- Spreads the bolt loads of a battery robot's tub into its thin floor.
- Above it: a steel floor, 1.5 thick and 651.6 long, to which it is welded.
- Below it: a steel angle with a flat leg 30 wide, on the same centre line.
- Datum: middle of the floor's length; aft positive, in mm.
- M8 bolts, which hold the tub to the frame, at -175 and -88.
- M6 bolts, which pull the battery down, at -15 and 297; they need room for welding scatter.
- Load: 450 N of tub, battery and cargo on each runner, plus bolt tension.
- Under the vehicle, in spray.
- Yearly need: 600.

A 1.5 mm floor would dish under an M8 bolt, so it needs a strip of real thickness along the bolt line. Three millimetres does that: strip for strip it is eight times as stiff as the floor, since stiffness goes with the cube of thickness.

The part is flat and has only holes, so it is laser cut from S235, which welds readily to the floor. It is 30 mm wide, like the angle's leg below, so the two bear on each other over their full width. It runs the floor's whole 651.6 mm and so also stiffens the ends beyond the bolts.

All four holes are 9 mm. That is normal clearance for M8, and gives the M6 bolts 1.5 mm all round. They lie on the centre line, so either face can go up.

CAD program (FreeCAD, mm):

```python
"""Floor runner. Doubles the floor where it is bolted to the frame."""

import FreeCAD as App
import Part
from FreeCAD import Vector

CLEAR = {3: 3.4, 4: 4.5, 5: 5.5, 6: 6.6, 8: 9}  # clearance holes
TUB_L = 654
TUB_T = 1.2
RUNNER_W = 30
RUNNER_T = 3
TUB_BOLT_YS = (-175, -88)
CELL_T = 72
SEPARATOR_T = 1
CELL_GAP = 2
CELL_PITCH, PACK_FRONT = CELL_T + CELL_GAP, -7
CELL_YS = tuple(PACK_FRONT + SEPARATOR_T + CELL_T / 2 + k * CELL_PITCH for k in range(4))
PACK_REAR = CELL_YS[3] + CELL_T / 2 + SEPARATOR_T
END_T = 16
PACK_BOLT_YS = (PACK_FRONT - END_T / 2, PACK_REAR + END_T / 2)

length = TUB_L - 2 * TUB_T
runner = Part.makeBox(RUNNER_W, length, RUNNER_T, Vector(-RUNNER_W / 2, -length / 2, 0))
corners = [e for e in runner.Edges if e.BoundBox.ZLength > RUNNER_T / 2]
runner = runner.makeFillet(2, corners)

holes = [Part.makeCylinder(CLEAR[8] / 2, RUNNER_T + 2, Vector(0, y, -1))
         for y in TUB_BOLT_YS + PACK_BOLT_YS]
runner = runner.cut(holes)

result = runner
Part.show(result)
```
